- Job: hold a cable bundle clear of the castings at seven places in a packing robot, so that it can't chafe or pull on its plugs.
- Datum: the centre of one M6 threaded hole, on the flat seat around it.
- Screw: M6 cap screw, head 10 mm across. The key comes straight down on it.
- Deepest seats: the floor of a round recess, 38 mm across and 2 mm deep, centred on the hole; and, at another place, a gap in a 6 mm sheet, whose edges stand 16 mm to one side of the hole and 20 mm from it on the side away from the bundle.
- Bundle: 12 to 20 mm thick, held by ordinary cable ties. Its near side lies 16 mm from the screw's axis. At most places it runs parallel to the seat, centred 28 mm above it and tied 15 mm to one side of the screw; at one place it runs square to the seat.
- Load: 100 N from the bundle in any direction, with constant shaking.
- Surroundings: splash water outside, grease inside.
- Number: 3,500 a year.

The bundle needs a rail 28 mm above a single screw, and the same piece must also take a bundle that runs upright. A T-shaped blank with one bend does both: ties go round the crossbar or round the stem.

I cut it by laser from 4 mm S355 and bend it once, to an inside radius of 4 mm, which needs no special tool at 3,500 a year. Zinc plating keeps off rust. The foot is 16 mm wide and has a 6.6 mm hole. The stem's outer face lies 16 mm from the hole, where the bundle rests. Its inner face leaves 7 mm beside the screw head for the key. The foot's corners lie within 18 mm of the hole, so they enter the 38 mm recess. In the gap in the sheet the foot has 8 mm to spare at its side and 11 mm at its toe.

The crossbar is 44 × 10 mm and reaches 14 mm past the stem on each side, which gives the tie its place 15 mm off centre. Its corners are rounded to 3 mm.

On a plain bar only friction would keep the tie from sliding off the end, 7 mm away, when the bundle pulls that way, and grease and shaking weaken that hold. So both long edges of the bar have notches 6 mm wide and 1.5 mm deep, centred 15 mm to each side of the middle. The laser also leaves square edges, on which the bundle and its ties would chafe, so all edges of the blank are rounded to 0.5 mm before it is bent. The model gives this rounding as a note.

A 20 mm bundle's centre lies 21 mm behind the screw head's edge and 26 mm above the middle of the foot. In the worst direction 100 N therefore bends the foot with 100 × √(21² + 26²) = 3,340 Nmm. On 16 × 4 mm that is 78 MPa, well below the steel's 355 MPa yield. But shaking can reverse the pull again and again, and rolled S355 withstands only about 165 MPa of endlessly reversed bending. The flat foot stays below that, and so does the bend. Where it begins, 18 mm from the bundle's centre along the foot, the moment is 100 × √(18² + 26²) = 3,160 Nmm, or 74 MPa. A bend with an inside radius equal to its thickness raises this 1.29 times on its inside, to 96 MPa, and the tie's place 15 mm off centre adds 7 MPa at the edge, which makes 103 MPa. In 3 mm sheet the same sum gives 176 MPa, at which the bend may crack in time.

The model, in build123d:

```python
"""Cable stay."""

from functools import cache
from build123d import *

CLEARANCE = {3: 3.4, 4: 4.5, 5: 5.5, 6: 6.6, 8: 9, 10: 11, 12: 13.5, 16: 17.5, 20: 22}


def along_x(y=0, z=0):
    """An axis along X; places across it are (y, z)."""
    return Plane((0, y, z), (0, 1, 0), (1, 0, 0))


# All edges of the blank are rounded to 0.5 before it is bent; this is not drawn
STAY_WIDE, STAY_BAR, STAY_THICK, STAY_BACK, STAY_TOE, STAY_TIE = 16, 44, 4, 16, 9, 28


@cache
def make_cable_stay():
    with BuildPart() as stay:
        with BuildSketch(Plane.XZ) as side:
            inside = STAY_THICK - STAY_BACK
            Polygon((STAY_TOE, 0), (STAY_TOE, STAY_THICK), (inside, STAY_THICK), (inside, STAY_TIE), (-STAY_BACK, STAY_TIE), (-STAY_BACK, 0), align=None)
            fillet(side.vertices().sort_by_distance((inside, STAY_THICK))[0], STAY_THICK)
            fillet(side.vertices().sort_by_distance((-STAY_BACK, 0))[0], 2 * STAY_THICK)
        extrude(amount=STAY_WIDE / 2, both=True)
        with BuildSketch(along_x(0, STAY_TIE).offset(-STAY_BACK)):
            RectangleRounded(STAY_BAR, 10, 3)
            with GridLocations(STAY_BAR - 14, 10, 2, 2):  # notches, 1.5 deep, keep the ties from sliding off the ends
                RectangleRounded(6, 3, 0.5, mode=Mode.SUBTRACT)
        extrude(amount=STAY_THICK)
        Hole(CLEARANCE[6] / 2)
    return stay.part


result = make_cable_stay()
```
